We need the low cross-member that ties two posts of a robot frame together, 297 mm above the floor. The posts' inner faces are 1,521.7 mm apart. At each end allow 1.9 mm for a shim and 6.35 mm for an end plate, which is welded on. That plate is 88.9 wide and 150 high, with screw rows 60 above and below the member's centre line and heads 13 across.

A guard-panel fixing stands on the top face at mid-length, 20 mm outward of the centre line. It screws into an M8 blind rivet nut that needs an 11 mm hole and a wall of 3 to 5.5 mm. People will step on the member, so take 100 kg at mid-span. The hall is dry. We make 80 a year.

The length follows from the gap: 1,521.7 − 2 × (1.9 + 6.35) = 1,505.2 mm. I saw it from square S235 tube, which needs one drilled hole and then only welding and powder coat.

The rivet nut sets the section. Its hole reaches 25.5 mm from the centre line, so a 50 mm tube would lose its edge there. In 76.2 mm tube the hole lies on the flat, and the tube's top and bottom at ±38.1 leave room for weld and screw heads at ±60. The 3.175 wall is just inside the nut's grip range.

Strength is ample. A 100 kg person at mid-span gives 981 × 1,505 / 4 = 369 Nm, about 18 MPa, and the rail sags roughly 0.4 mm.

The model, in build123d:

```python
"""Rail."""

from build123d import *

POST_PITCH = 1636
POST = 114.3
RAIL = 76.2
RAIL_WALL = 3.175
PLATE_T = 6.35
JOINT_SHIM_T = 1.9
RIVET_NUT_D = 11
SPAN = POST_PITCH - POST
MEMBER_L = SPAN - 2 * (PLATE_T + JOINT_SHIM_T)
HOLDER_OUT = 20
CUT = Mode.SUBTRACT


def tube_section(plane, w, h, wall):
    """Cold-formed hollow section, corner radius twice the wall."""
    with BuildSketch(plane) as profile:
        RectangleRounded(w, h, 2 * wall)
        RectangleRounded(w - 2 * wall, h - 2 * wall, wall, mode=CUT)
    return profile.sketch


with BuildPart() as rail:
    extrude(tube_section(Plane.YZ, RAIL, RAIL, RAIL_WALL), MEMBER_L / 2, both=True)
    with Locations((0, -HOLDER_OUT, RAIL / 2)):
        Hole(RIVET_NUT_D / 2, 2 * RAIL_WALL)

result = rail.part
```
